Each of the three blades of a robot mower swings freely on one of these pivots, under a spinning disc. The datum is the disc's underside.

- Blade: 0.6 mm thick, with a 6.3 mm hole; 2.6 g, its centre of mass 72 mm from the disc's axis.
- Disc: a brass insert with an M4 thread, 8 mm deep and flush with the underside; it is 5.7 mm across.
- Speed 2,900 rpm.
- The guard's lower edge lies 5.2 mm below the disc; the pivot must not reach beyond it.
- The owner changes blades with one common hand tool, from below, and must not be able to clamp the blade by tightening.
- Wet grass, sap and soil.
- 90,000 a year.

Tightening must not pinch the blade, so the pivot is a shoulder screw. Its 6 mm shoulder is 1.2 mm long and seats on the brass insert. That leaves the 0.6 mm blade 0.6 mm of play in height and 0.3 mm in its hole, enough to swing when dirty.

The pull is 0.0026 x 0.072 x 304² = 17 N. On the M4 core of about 8 mm² that is 2 MPa, so strength doesn't decide the size; the blade's hole and the insert do.

The head is 10 mm across, which carries the blade on a rim 2 mm wide round the shoulder. It is 2.6 mm high with a chamfered edge, so the screw ends 3.8 mm below the disc, above the guard's edge. A 3 mm hexagon socket, 1.7 mm deep, takes a common key.

At 90,000 a year, cold heading in stainless 304 with a rolled thread wastes little metal. The threaded end is 7 mm long, including an undercut that lets the shoulder seat fully. The insert's M4 thread leaves a bore of only 3.2 to 3.4 mm, so with an undercut of 3.54 mm the screw would jam with its shoulder up to 0.7 mm short of the brass. The undercut is therefore 2.9 mm across, rolled or turned in. That leaves 6.6 mm², on which the pull makes under 3 MPa in shear and, 0.9 mm below the seat, under 7 MPa in bending, still very little.

Nothing in the shape keeps the screw from working loose, and a lost screw throws a blade. The thread therefore carries a dry patch of thread locker, of a grade that the 3 mm key still breaks loose. The patch serves once and takes a day to set fully, so each new blade gets a new screw, and the mower rests for a day after the change.

The part in CadQuery (millimetres):

```python
"""Blade screw."""

import math
import cadquery as cq

PIVOT_D, PIVOT_L, PIVOT_HEAD, PIVOT_THREAD = 6, 1.2, (10, 2.6), 7

PIVOT_SOCKET = (3, 1.7)
PIVOT_PROFILE = [(0, -PIVOT_L - PIVOT_HEAD[1]), (PIVOT_HEAD[0] / 2 - 1, -PIVOT_L - PIVOT_HEAD[1]), (PIVOT_HEAD[0] / 2, 1 - PIVOT_L - PIVOT_HEAD[1]), (PIVOT_HEAD[0] / 2, -PIVOT_L),
                 (PIVOT_D / 2, -PIVOT_L), (PIVOT_D / 2, 0), (1.45, 0), (1.45, 0.7), (2, 1.25), (2, PIVOT_THREAD - 0.5), (1.5, PIVOT_THREAD), (0, PIVOT_THREAD)]  # the undercut clears the insert's thread; a dry patch of thread locker goes on the screw's

head = -PIVOT_L - PIVOT_HEAD[1]
socket = (
    cq.Workplane("XY", origin=(0, 0, head))
    .polygon(6, 2 * PIVOT_SOCKET[0] / math.sqrt(3))
    .extrude(PIVOT_SOCKET[1])
)
screw = (
    cq.Workplane("XZ")
    .polyline(PIVOT_PROFILE)
    .close()
    .revolve(360, (0, 0, 0), (0, 1, 0))
    .cut(socket)
)

result = screw
```
